A drone's launcher hangs from this piece, which slides forward into a 60° dovetail groove, 72 mm wide at its mouth and 6 mm deep. With x to the right of the drone's middle, seen from the front, and y aft of the launcher's pivot, whose axis lies 30 mm below the piece, the groove is centred on x = 67 and runs from y = -104 to 40. Below hang a bearing hanger, with M5 at x = 56 and 84, y = ±9, and 4 mm dowels at x = 52 and 86, y = 0; and a servo bracket at x = 22, with M4 at y = ±13 and dowels at ±20.5. Above, a sprung 6 mm pin drops in at (86, -80) and an M5 thumb screw clamps at (86, 28). Four plastic shoes, 40 mm long at y = -70 and 20, do the sliding; two M4 screws hold each, 29.5 mm from the groove's centre line and 11 mm either side of the shoe's middle. Loads: 150 N down, 200 N along, 45 N·m in pitch. Sixty a year.

The piece sets hanger and servo on one axis, so it is milled from a single 7075 plate, with reamed dowel holes for both. Hard anodising resists wear from repeated changes.

The plate is 7.7 mm thick and carries a 6 mm tongue. The shoes flank a 48 mm core, 90 mm apart, so 45 N·m, plus 200 N x 44 mm from the pivot up to the groove, becomes about 600 N at each pair. Between them the metal widens to 77 mm. That is more than the groove's 72 mm mouth, so the launcher can't drop if a shoe breaks.

The nose has a 30° ramp, 14 mm long, that lifts the sprung pin without a hand on it. A tail behind the groove takes an M5 screw, whose head stops the slide as the pin falls in. The thumb screw enters a seat 3 mm deep and so locks the slide a second time. An ear at the left reaches the servo bracket, and a 28 x 62 mm window saves weight.

CAD program (CadQuery, mm):

```python
"""Dovetail slide: x and y as in the brief, z from the plate's underside, 30 above the launcher's pivot."""

import math
import cadquery as cq

CLEAR = {3: 3.4, 4: 4.5, 5: 5.5, 6: 6.6, 8: 8.5}
SINK = {4: 9.0, 5: 11.2}  # ISO 10642 heads


def grid(xs, ys):
    return [(x, y) for x in xs for y in ys]


def both(value):
    return (-value, value)


RAIL_X = (22, 112)
RAIL_Y = (-104, 40)
DOVETAIL_X, DOVETAIL_W, DOVETAIL_H, DOVETAIL_ANGLE, DOVETAIL_PLAY = 67, 72, 6, 60, 0.3  # the play lies above the slide, which hangs on the flanks
SLIDE_X, SLIDE_EAR, SLIDE_TAIL, SLIDE_WINDOW, SLIDE_T = (27, 107), (14, 26), (10, 52), ((49, 77), (-84, -22)), 7.7  # ear: x, half length; tail: half width, end
SLIDE_CORE, SLIDE_MIDDLE, SLIDE_SLACK, RAMP_L, RAMP_ANGLE = 24, (-45, -5), 0.8, 14, 30
SHOE_Y = (-70, 20)
PLUNGER_AT, PLUNGER_PIN, CLAMP_SCREW_AT, CLAMP_SEAT, STOP_SCREW_AT = (86, -80), 6, (86, 28), 3, (75, RAIL_Y[1] + 8.5 / 2)
HANGER_HOLES = grid((56, 84), both(9))
DOWEL = (4, 12)  # half its length is pressed into hanger or servo bracket; the slide sets both on one axis
HANGER_DOWELS = grid((52, 86), (0,))
SERVO_X = 18
SERVO_PLATE_T = 8
SERVO_TOP = grid((SERVO_X + SERVO_PLATE_T / 2,), both(13))
SERVO_DOWELS = grid((SERVO_X + SERVO_PLATE_T / 2,), both(20.5))
SLIDE_H = SLIDE_T + DOVETAIL_H
SHOE_BOLTS = grid([DOVETAIL_X + x for x in both(SLIDE_CORE + 5.5)], [y + dy for y in SHOE_Y for dy in both(11)])


def slab(xs, ys, height):
    """A block between two values on each axis, standing on z = 0."""
    return cq.Workplane("XY", origin=(xs[0], ys[0], 0)).box(xs[1] - xs[0], ys[1] - ys[0], height, centered=False)


def flank(height):
    """Half the groove's width at a height above its mouth."""
    return DOVETAIL_W / 2 + height / math.tan(math.radians(DOVETAIL_ANGLE))


def dovetail(z, low, slack=0):
    """The dovetail along y; its narrow side lies at z, and so much lower than the groove's mouth."""
    narrow, wide = flank(-low) - slack, flank(DOVETAIL_H - low) - slack
    return (
        cq.Workplane("XZ")
        .polyline([(DOVETAIL_X - narrow, z), (DOVETAIL_X + narrow, z), (DOVETAIL_X + wide, z + DOVETAIL_H), (DOVETAIL_X - wide, z + DOVETAIL_H)])
        .close()
        .extrude(RAIL_Y[1] - RAIL_Y[0], both=True)
    )


def slide_tongue(height):
    """What stands above the slide's plate, seen from above: the core between the shoes, the metal middle and the tail."""
    middle = flank(DOVETAIL_H - DOVETAIL_PLAY) - SLIDE_SLACK
    return (
        slab([DOVETAIL_X + x for x in both(SLIDE_CORE)], RAIL_Y, height)
        .union(slab([DOVETAIL_X + x for x in both(middle)], SLIDE_MIDDLE, height))
        .edges("|Z")
        .filter(lambda e: abs(e.Center().x - DOVETAIL_X) < SLIDE_CORE + 1 and RAIL_Y[0] + 1 < e.Center().y < RAIL_Y[1] - 1)
        .fillet(4.8)
        .union(slab([STOP_SCREW_AT[0] + x for x in both(SLIDE_TAIL[0])], (RAIL_Y[1], SLIDE_TAIL[1]), height))
        .edges("|Z")
        .filter(lambda e: abs(e.Center().x - STOP_SCREW_AT[0]) < SLIDE_TAIL[0] + 1 and e.Center().y > 0)
        .fillet(4.8)
    )


nose = SLIDE_H - RAMP_L * math.tan(math.radians(RAMP_ANGLE))

plate = (
    slab(SLIDE_X, RAIL_Y, SLIDE_T)
    .union(slab((SLIDE_EAR[0], SLIDE_X[0]), both(SLIDE_EAR[1]), SLIDE_T))
    .edges("|Z")
    .filter(lambda e: abs(e.Center().y) < SLIDE_EAR[1] + 1)
    .fillet(4.8)
    .union(slide_tongue(SLIDE_T))
)
tongue = slide_tongue(DOVETAIL_H).translate((0, 0, SLIDE_T)).intersect(dovetail(SLIDE_T, DOVETAIL_PLAY, SLIDE_SLACK))
ramp = (
    cq.Workplane("YZ")
    .polyline([(RAIL_Y[0], nose), (RAIL_Y[0] + RAMP_L, SLIDE_H), (RAIL_Y[0], SLIDE_H)])
    .close()
    .extrude(RAIL_X[1])
)
window = slab(*SLIDE_WINDOW, SLIDE_H).edges("|Z").fillet(6.5)
part = plate.union(tongue).cut(ramp).cut(window)

# Threads stand at their major diameter
part = (
    part.copyWorkplane(cq.Workplane("XY", origin=(0, 0, SLIDE_H)))
    .pushPoints(HANGER_HOLES).cskHole(CLEAR[5], SINK[5], 90)
    .pushPoints([PLUNGER_AT]).hole(PLUNGER_PIN + 0.2)
    .pushPoints([STOP_SCREW_AT]).hole(5)
    .pushPoints(HANGER_DOWELS).hole(DOWEL[0] + 0.03)
    .pushPoints([CLAMP_SCREW_AT]).hole(CLEAR[5], CLAMP_SEAT)
)
part = (
    part.copyWorkplane(cq.Workplane("XY", origin=(0, 0, SLIDE_T)))
    .pushPoints(SERVO_TOP).cskHole(CLEAR[4], SINK[4], 90)
    .pushPoints(SHOE_BOLTS).hole(4)
    .pushPoints(SERVO_DOWELS).hole(DOWEL[0] + 0.03)
)

result = part
```
